On top of a robot's lift stands a part that steadies the ball screw, carries the holding brake and supports the cover. Taking the screw's axis as the origin and x as forward, it rests on an upright 8 mm thick and 40 mm wide, centred at x -29.5, with two M4 threads at y ±9. The screw ends in a 6 x 13 x 5 mm ball bearing that must be free to move lengthwise, and must be lined up by hand at assembly. The brake above is 39 mm across, has three M2.5 screws on a 16.5 mm radius at 0°, 120° and 240°, and holds 0.32 N m. Two M3 spacers for the cover stand at x -30, y ±17. The cover's walls are 34.8 mm behind the axis and 24 mm to each side. Quantity: 300 a year.

Four neighbours meet here, all along one direction, so a flat plate does the job. I mill it from 10 mm 6061: a 40 mm wide tongue over the upright, ending in a 20 mm radius around the screw that just covers the brake. It stays 1.3 mm clear of the cover's rear wall.

The bearing seat is 13 mm across and 5.5 mm deep, open below. The 5 mm bearing therefore has 0.5 mm to move when the screw grows warm. Above it a 10 mm hole lets the screw's end through to the brake.

The two M4 screws pass through 4.5 mm holes. That play lets the fitter run the lift to the top, let the head settle on the screw and then tighten it; dowels would force the screw sideways. The threads for brake and spacers go right through, so they are easy to tap.

CAD program (OpenSCAD, mm):

```openscad
// Screw head.

$fn = 96;
eps = 0.01;

CLEAR_M4 = 4.5;
LEAD_IN = 0.3;
SCREW_X = 56;
ACCESS_X = 46;
SPACER_HOLES = [for (y = [-17, 17]) [ACCESS_X - 20, y]];
BLOCK_L = 50;
UPRIGHT_T = 8;
UPRIGHT_W = 40;
SHIM_T = 0.5;
UPRIGHT_X = SCREW_X - BLOCK_L / 2 - SHIM_T;
HEAD_T = 10;
HEAD_R = UPRIGHT_W / 2;
HEAD_SEAT_D = 13;
HEAD_SEAT_H = 5.5;
HEAD_HOLE_D = 10;
HEAD_PITCH = 9;
HEAD_BOLT_X = UPRIGHT_X - UPRIGHT_T / 2 - SCREW_X;
HEAD_SCREWS = [[HEAD_BOLT_X, -HEAD_PITCH], [HEAD_BOLT_X, HEAD_PITCH]];
HEAD_SPACERS = [for (p = SPACER_HOLES) [p[0] - SCREW_X, p[1]]];
BRAKE_HOLES = [for (a = [0, 120, 240]) 16.5 * [cos(a), sin(a)]];

AXIS = [[0, 0]];

// Holes that go up from the underside, with a lead-in chamfer.
module holes(spots, d, depth, lead = 0) {
    for (p = spots)
        translate([p[0], p[1], -eps]) {
            cylinder(d = d, h = depth + eps);
            if (lead > 0)
                cylinder(r1 = d / 2 + lead + eps, r2 = d / 2, h = lead + eps);
        }
}

module head_outline() {
    translate([HEAD_BOLT_X - UPRIGHT_T / 2, -UPRIGHT_W / 2])
        square([UPRIGHT_T / 2 - HEAD_BOLT_X, UPRIGHT_W]);
    circle(HEAD_R);
}

module head() {
    difference() {
        linear_extrude(HEAD_T) head_outline();
        holes(AXIS, HEAD_HOLE_D, HEAD_T + eps);
        holes(AXIS, HEAD_SEAT_D, HEAD_SEAT_H, LEAD_IN);
        holes(HEAD_SCREWS, CLEAR_M4, HEAD_T + eps);
        holes(HEAD_SPACERS, 3, HEAD_T + eps);
        holes(BRAKE_HOLES, 2.5, HEAD_T + eps);
    }
}

head();
```
